Each oven leaves us with its mains cord coiled and tied at the back. Whoever unpacks it should see a notice on that coil before plugging in. Please design the tag that carries the notice.

It hangs from a loop of 2 mm string, which must thread through easily by hand. Leave an area of at least 40 x 28 mm clear for the words. The tag gets bent and rubbed in the carton, and later may be wiped with alcohol. It should survive a 20 N tug on the string and have no sharp corners. It stays at room temperature. The quantity is 300 a year, so a cutting tool of its own would not pay.

The tag must bend in the carton without cracking, and alcohol must not harm it. Polypropylene sheet of 0.5 mm meets both needs. A laser cuts the outline and hole in one pass, so 300 a year need no die.

It measures 54 x 32 mm with 2 mm corner radii. The string's hole is 4 mm, twice the string's thickness, and sits 21 mm from the middle, near one short edge. That leaves 46 x 32 mm clear beside it for the notice.

Between hole and edge there are 4 mm of material. A 20 N tug shears it along two lines: 20 / (2 x 4 x 0.5) = 5 MPa, which polypropylene bears easily.

The part in OpenSCAD (millimetres):

```openscad
// Cord tag.

$fn = 96;

tag_l = 54;
tag_w = 32;
tag_t = 0.5;
tag_eye = 21;
tag_r = 2;
eye_d = 4;
eps = 0.01;

module rounded_rectangle(l, w, r) {
    offset(r)
        square([l - 2 * r, w - 2 * r], center = true);
}

difference() {
    linear_extrude(tag_t)
        rounded_rectangle(tag_l, tag_w, tag_r);
    translate([tag_eye, 0, -eps])
        cylinder(d = eye_d, h = tag_t + 2 * eps);
}
```
